- First reduction in a toy's gearbox: takes the drive from a level motor, 4 to 1, and passes it to a 30-tooth acetal wheel, 3 to 1.
- It idles on an upright 2 mm steel shaft that turns at another speed. Heights below are along that shaft, from the top of two fixed shelves.
- Shelves: 2 mm thick, one on either side, starting 5.2 mm from the axis. They carry this gear.
- Motor pinion: acetal, 8 teeth, module 0.5, profile shift coefficient +0.3, axis level at 4.3 mm. Its end stands 2.3 mm from the shaft's axis.
- Driven wheel: module 0.5, profile shift coefficient -0.3, axis 10 mm away, from -4.8 to -2.6 mm.
- Another gear's top lies at -5.3 mm; the case's ceiling is at 7.3 mm.
- Speed up to 2,350 rpm; about 10 mN m at stall.
- Grease, indoor use; 100,000 a year.

With the motor's axis at right angles to the shaft, a face gear does the turn and the reduction in one piece. It gets 32 crown teeth on a 17.7 mm disc and, underneath, a 10-tooth pinion that reaches down between the shelves to the driven wheel. I mould it in one shot of PA6, which runs well against both acetal mates.

The motor's pinion presses the crown down and off centre. A narrow ring of 6 to 7 mm radius stands 0.25 mm below the disc and runs on the shelves, so the disc itself doesn't rub. Against tilting, the 2.1 mm bore is 11.9 mm long, from the pinion's foot to a hub that ends 0.2 mm under the ceiling.

That hub is 3.8 mm across, because the motor pinion's end comes to 2.3 mm from the axis and must pass it with nearly 0.4 mm to spare. At stall the small pinion sees 10 mN m / 2.5 mm = 4 N, which is light for module 0.5. Its lower end stays 0.5 mm clear of the gear below.

The part in CadQuery (millimetres):

```python
"""Crown gear. Idles on the upright shaft; z = 0 is the root of its crown teeth, 1.5 mm above the top of the shelves.
CROWN_Z, CEILING, LAY_WHEEL and SHELF are heights above the floor that the toy stands on."""

import math
import cadquery as cq

DRAFT = 0.6  # degrees, on walls, ribs and bosses
SLOPE = math.tan(math.radians(DRAFT))
PLAY = 0.2  # a side, between mouldings that move
SHAFT = 2
LOOSE = 0.1
LEAD = (0.4, 0.15)
END_PLAY = 0.05
MODULE, SHIFT, BACKLASH = 0.5, 0.3, 0.1
MOTOR_TEETH = 8
CROWN_TEETH = 32
PINION_TEETH = 10
CROWN_Z = 33.2
CEILING = 39
LAY_WHEEL = 26.9
SHELF = (29.7, 31.7)
CROWN_DISC, CROWN_SEAT, CROWN_TOOTH = 1.2, (6, 7), 2.1 * MODULE  # its disc, the radii of the ring that it runs on, and the height of its teeth


def turned(points):
    """A solid of revolution through points (radius, height)."""
    return cq.Workplane("XZ").polyline(points).close().revolve(360, (0, 0, 0), (0, 1, 0))


def bore(d, start, end):
    """A hole along z, with a lead-in where it starts."""
    long, mouth = math.copysign(LEAD[0], end - start), d / 2 + LEAD[1]
    return turned([(0, start), (mouth, start), (d / 2, start + long), (d / 2, end), (0, end)])


PRESSURE = math.radians(20)


def half_tooth(teeth, shift, r):
    """Half the angle that an involute tooth takes at radius r."""
    pitch = MODULE * teeth / 2
    a = math.acos(min(pitch * math.cos(PRESSURE) / r, 1))
    thick = MODULE * (math.pi / 2 + 2 * shift * math.tan(PRESSURE)) - BACKLASH / 2
    return thick / (2 * pitch) + math.tan(PRESSURE) - PRESSURE - math.tan(a) + a


def flank(teeth, shift, top=1.0):
    """Radius and half angle of a flank at its root, middle and tip."""
    pitch = MODULE * teeth / 2
    root, tip = pitch + MODULE * (shift - 1.25), pitch + MODULE * (shift + top)
    return [(r, half_tooth(teeth, shift, r)) for r in (root, (root + tip) / 2, tip)]


def spur(teeth, z0, z1):
    """A pinion, shifted out."""
    points, pitch = flank(teeth, SHIFT, 0.85), 2 * math.pi / teeth
    outline = cq.Workplane("XY", origin=(0, 0, z0))
    for k in range(teeth):
        up = [(r * math.cos(k * pitch - a), r * math.sin(k * pitch - a)) for r, a in points]
        down = [(r * math.cos(k * pitch + a), r * math.sin(k * pitch + a)) for r, a in reversed(points)]
        outline = outline.lineTo(*up[0]) if k else outline.moveTo(*up[0])
        outline = outline.threePointArc(up[1], up[2]).lineTo(*down[0]).threePointArc(down[1], down[2])
    return outline.close().extrude(z1 - z0)


def crown_ring(teeth):
    return MODULE * teeth / 2 - 0.3, MODULE * teeth / 2 + 0.7


def crown_tooth(teeth, pinion):
    """One tooth of a crown wheel, on z = 0 along +x: at each radius it is the rack that rolls on the pinion there."""
    axis, sections = MODULE * (pinion / 2 + 1.3 + SHIFT), []
    for r in crown_ring(teeth):
        roll = r * pinion / teeth
        slope = math.tan(math.acos(MODULE * pinion / 2 * math.cos(PRESSURE) / roll))
        half = lambda z: math.pi * r / teeth - roll * half_tooth(pinion, SHIFT, roll) - BACKLASH / 2 + (axis - z - roll) * slope
        root = min(half(-0.1), 0.42 * 2 * math.pi * r / teeth)
        tip = half(CROWN_TOOTH)
        corners = [(r, -root, -0.1), (r, root, -0.1), (r, tip, CROWN_TOOTH), (r, -tip, CROWN_TOOTH)]
        sections.append(cq.Wire.makePolygon([cq.Vector(*p) for p in corners], close=True))
    return cq.Solid.makeLoft(sections, True)


foot, top, seat = LAY_WHEEL - CROWN_Z, CEILING - CROWN_Z - PLAY, SHELF[1] + END_PLAY - CROWN_Z

tooth = crown_tooth(CROWN_TEETH, MOTOR_TEETH)
teeth = (
    cq.Workplane("XY")
    .polarArray(0, 180 / CROWN_TEETH, 360, CROWN_TEETH)
    .eachpoint(lambda loc: tooth.moved(loc))
)
boss = turned([(0, 0), (3.8 / 2 + SLOPE * top, 0), (3.8 / 2, top), (0, top)])
ring = turned([(CROWN_SEAT[0], seat), (CROWN_SEAT[1], seat), (CROWN_SEAT[1], -1), (CROWN_SEAT[0], -1)])

result = (
    cq.Workplane("XY")
    .circle(crown_ring(CROWN_TEETH)[1] + 0.15)
    .extrude(-CROWN_DISC)
    .union(teeth)
    .union(spur(PINION_TEETH, foot, -CROWN_DISC))
    .union(boss)
    .union(ring)
    .cut(bore(SHAFT + LOOSE, foot, top))
)
```
